A delivery robot's suspension arm pivots on the chassis. It joins a drive-wheel carrier at the rear to a castor in front. Datum: pivot axis, arm's mid-plane; millimetres.

- Pivot: 20 mm shoulder screw in two flanged bushes (23 outside, 11.5 long overall, flange 30 × 1.5). Chassis post and screw head are 31.2 apart; keep 0.2 play.
- Carrier, against the inboard face: four M8 bolts from its side at 0 and 40 behind, 65 and 105 below; two 6 mm dowels at 0 and 40 behind, 85 below.
- Castor pad: top face 62 below, M8 threads 115 and 160 ahead. The castor's axis is 172 ahead and 39 inboard; its wheel sweeps a 70 radius below the pad.
- The drive wheel's tread, in the arm's own plane, reaches to 65 behind.
- Floor plate: 138 below.
- Load: 740 N upward at the castor wheel, up to 202 ahead.
- Swing ±4.1 degrees; indoors, under covers.
- 400 a year, half for each side of the robot.

Post and screw head leave 31.2; two flanges and the play take 3.2, so the arm is 28 thick. I mill it from 6061-T6: the bush bore and joint holes then come out of one set-up, and 400 a year don't pay for a forging die.

The joint end is 66 high, to spread the bolts. It stops 58 behind the pivot, 7 short of the tread. Ahead of the joint the underside climbs to 62 below, which clears the swinging castor and seats the pad.

The tip is 20 high. The weakest section is at the first pad bolt, where a 9 mm hole leaves 19 of the width: 740 × 87 / (19 × 20² / 6) = 51 MPa, far below yield even with the twist from the castor's offset.

The M8 threads go right through, the dowel holes are 6.02 for a sliding fit, and both faces are alike, so one piece serves left and right. Inside corners are R9 for a stout cutter.

The model, in build123d:

```python
"""Rocker arm. The front half of a rocker, in the wheel's plane. Its two faces are alike, so that one piece serves both sides."""

import collections
import math
from build123d import *

Castor = collections.namedtuple("Castor", "d width height plate plate_t holes hole trail hub axle sheet race race_h")
FRONT_CASTOR = Castor(d=75, width=25, height=100, plate=(77, 67), plate_t=2.5, holes=(61.5, 51.5), hole=8.2, trail=30, hub=32, axle=8, sheet=2.5, race=50, race_h=9)
TUBE_R = 3
PAD_T = 8
DOWEL_D = 6
WHEEL_D = 170
AXLE_Z = WHEEL_D / 2
CARRIER_H = 66
CARRIER_R = 9
PIVOT_Z = 170
BUSH_D = 23
BUSH_WALL = 1.5
ARM_T, ARM_BOSS_R, ARM_TIP_H, ARM_BOLT_PITCH = 28, 18, 20, 40
ARM_TAIL, ARM_HEEL, ARM_SEAT, ARM_NECK, ARM_TIP, PAD_BOLT_STATIONS = -58, 66, 92, 104, 178, (115, 160)  # ahead of the pivot
ARM_DOWEL_HOLE = DOWEL_D + 0.02
CLEAR = {3: 3.4, 4: 4.5, 5: 5.5, 6: 6.6, 8: 9}
Y = Vector(0, 1, 0)
Z = Vector(0, 0, 1)
DOWN = (Align.CENTER, Align.CENTER, Align.MAX)
SIDES = (1, -1)  # the two sides of a pattern's middle


def at(point, way=Z, across=None):
    """A place whose z points along way."""
    return Plane(point, x_dir=across, z_dir=way).location


def grid(dx, dy, z=0):
    return [Pos(i * dx / 2, j * dy / 2, z) for i in SIDES for j in SIDES]


def pair(dx, dy, z=0):
    return [Pos(i * dx / 2, i * dy / 2, z) for i in SIDES]


def raised(places, height):
    return [p * Pos(0, 0, height) for p in places]


def within(frames, places):
    return [f * p for f in frames for p in places]


FLIP = Rot(180, 0, 0)
ARM_FACES = [Pos(0, 0, ARM_T / 2), FLIP * Pos(0, 0, ARM_T / 2)]
ARM_JOINT = Pos(-ARM_BOLT_PITCH / 2, AXLE_Z - PIVOT_Z, ARM_T / 2)  # on the arm
JOINT_BOLTS, JOINT_DOWELS = grid(ARM_BOLT_PITCH, ARM_BOLT_PITCH), pair(ARM_BOLT_PITCH, 0)


def holes(places, d, depth, above=0):
    """Holes down from each place."""
    with Locations(*raised(places, above)):
        Cylinder(d / 2, depth + above, align=DOWN, mode=Mode.SUBTRACT)


ARM_SOLE, ARM_UNDER = AXLE_Z - CARRIER_H / 2 - PIVOT_Z, FRONT_CASTOR.height + PAD_T - PIVOT_Z
ARM_OVER, ARM_BACK = ARM_UNDER + ARM_TIP_H, ARM_SOLE + CARRIER_H
ARM_SLOPE, ARM_BACK_SLOPE = (math.atan2(-v, u) + math.asin(ARM_BOSS_R / math.hypot(u, v)) for u, v in ((ARM_NECK, ARM_OVER), (-ARM_TAIL, ARM_BACK)))
ARM_PAD_HOLES = [at((u, ARM_OVER, 0), Y) for u in PAD_BOLT_STATIONS]


def arm_outline():
    crown, nape = ((ARM_BOSS_R * math.sin(slope), ARM_BOSS_R * math.cos(slope)) for slope in (ARM_SLOPE, -ARM_BACK_SLOPE))
    with BuildSketch() as outline:
        with BuildLine():
            Polyline(nape, (ARM_TAIL, ARM_BACK), (ARM_TAIL, ARM_SOLE), (ARM_HEEL, ARM_SOLE), (ARM_SEAT, ARM_UNDER), (ARM_TIP, ARM_UNDER), (ARM_TIP, ARM_OVER), (ARM_NECK, ARM_OVER), crown)
            RadiusArc(nape, crown, ARM_BOSS_R)
        make_face()
        fillet(outline.vertices().filter_by_position(Axis.X, ARM_HEEL - 1, ARM_NECK + 1) + outline.vertices().group_by(Axis.X)[0], CARRIER_R)
        fillet(outline.vertices().group_by(Axis.X)[-1], TUBE_R)
    return outline.sketch


with BuildPart() as arm:
    extrude(arm_outline(), ARM_T / 2, both=True)
    with Locations(*ARM_FACES):
        CounterSinkHole(BUSH_D / 2, BUSH_D / 2 + BUSH_WALL, counter_sink_angle=90)
    holes(within([ARM_JOINT], JOINT_BOLTS), 8, ARM_T)
    holes(within([ARM_JOINT], JOINT_DOWELS), ARM_DOWEL_HOLE, ARM_T)
    holes(ARM_PAD_HOLES, CLEAR[8], ARM_TIP_H)

result = arm.part
```
